Please design the body of an M12 proximity sensor, 200,000 a year. Measure from its front end; the rear end is at 63 mm.

- Two M12 × 1 nuts, 4 mm thick, clamp a bracket anywhere between 4 and 41 mm. They put 6.2 kN of tension in the body. Behind 41 mm a spanner must be able to hold it.
- A cordset nut needs M12 × 1 thread from 56 to 61 mm.
- A cap with a 9.68 mm band presses in from the front and stops at 4 mm.
- A clear sleeve, 9.08 mm across, presses in from the rear and fills 47.5 to 53.5 mm. Light must leave all round at 50.6 mm.
- A plug insert with a 9.58 mm band enters 9 mm from the rear. Its lug, 1.9 mm wide and 1.45 mm deep, stops it turning.
- A 7.4 mm wide head passes through.

Once both ends are shut, resin has to get in. Expect coolant, and a 100 N sideways tug at the rear.

The nuts decide the material. An 8.5 mm bore under a 10.72 mm thread root leaves 33.5 mm², so 6.2 kN gives about 185 MPa, and about 270 with thread friction and the tug. Free-cutting C360 brass yields near 310 and threads quickly; nickel plating protects it from coolant. It is turned from tube with that bore.

Three seats, 9.6, 9 and 9.5 mm, make each pressed piece 0.08 mm tight. They are bored from their own ends, and shoulders stop the cap and the sleeve. A 10.6 mm neck between the threads gives the threading tool its run-out and carries four 3 mm windows at 90°.

Two flats, 10.5 mm across, start at 41 mm and lie just under the thread root. One holds the 1.5 mm resin inlet, so a stub cut flush there stays clear of the nuts. The other has a small centre mark. A notch, 2 mm wide and 1.5 mm deep, in the rear edge takes the insert's lug.

The part in build123d (millimetres):

```python
"""Barrel, built along z. Its front end is at z = 7, so add 7 to the brief's places."""

from build123d import *

THREAD_D = 12
NECK_D = 10.6
BARREL_START, THREAD_END, NECK_END, PLUG_THREAD_END, BARREL_END = 7, 56, 63, 68, 70
FLATS_AF, FLATS_START = 10.5, 48  # below the thread's root
MARK_D, MARK_Z = 0.5, 51.5
WINDOW_D, WINDOW_Z, WINDOWS = 3, 57.6, 4
INLET_D = 1.5  # for the resin, in the flat towards -x
BORE_D, CAP_SEAT_D, GUIDE_SEAT_D, PLUG_SEAT_D, SEAT_LEAD = 8.5, 9.6, 9, 9.5, 0.15
NOTCH_W, NOTCH_DEPTH = 2, 1.5
CAP_L = 11
GUIDE_START = 54.5
GUIDE_END = 60.5
ON_BASE = (Align.CENTER, Align.CENTER, Align.MIN)

crest, neck, bore = THREAD_D / 2, NECK_D / 2, BORE_D / 2
cap, guide, plug = CAP_SEAT_D / 2, GUIDE_SEAT_D / 2, PLUG_SEAT_D / 2
step = crest - neck
with BuildPart() as barrel:
    with BuildSketch(Plane.XZ):
        Polygon((neck, BARREL_START), (crest, BARREL_START + step), (crest, THREAD_END - step), (neck, THREAD_END),
                (neck, NECK_END), (crest, NECK_END + step), (crest, PLUG_THREAD_END - step), (neck, PLUG_THREAD_END),
                (neck, BARREL_END), (plug + SEAT_LEAD, BARREL_END), (plug, BARREL_END - SEAT_LEAD), (plug, GUIDE_END),
                (guide + SEAT_LEAD, GUIDE_END), (guide, GUIDE_END - SEAT_LEAD), (guide, GUIDE_START), (bore, GUIDE_START),
                (bore, CAP_L), (cap, CAP_L), (cap, BARREL_START + SEAT_LEAD), (cap + SEAT_LEAD, BARREL_START), align=None)
    revolve(axis=Axis.Z)
    # Spanner flats that run out into the windows, with a centre mark on one
    with PolarLocations(FLATS_AF / 2, 2), Locations((0, 0, FLATS_START)):
        Box(crest, THREAD_D, WINDOW_Z - FLATS_START, align=(Align.MIN, Align.CENTER, Align.MIN), mode=Mode.SUBTRACT)
    with Locations(Pos(FLATS_AF / 2, 0, MARK_Z) * Rot(0, -90, 0)):
        Cone(MARK_D / 2, 0, MARK_D / 2, align=ON_BASE, mode=Mode.SUBTRACT)
    # Resin inlet in the other
    with Locations(Pos(-FLATS_AF / 2, 0, MARK_Z) * Rot(0, -90, 0)):
        Hole(INLET_D / 2, neck / 2)
    # Indicator windows
    with PolarLocations(neck, WINDOWS), Locations(Pos(0, 0, WINDOW_Z) * Rot(0, 90, 0)):
        Hole(WINDOW_D / 2, neck / 2)
    # Notch for the insert's lug
    with BuildSketch(Plane.YZ), Locations((0, BARREL_END)):
        SlotOverall(2 * NOTCH_DEPTH, NOTCH_W, rotation=90)
    extrude(amount=-crest, mode=Mode.SUBTRACT)

result = barrel.part
```
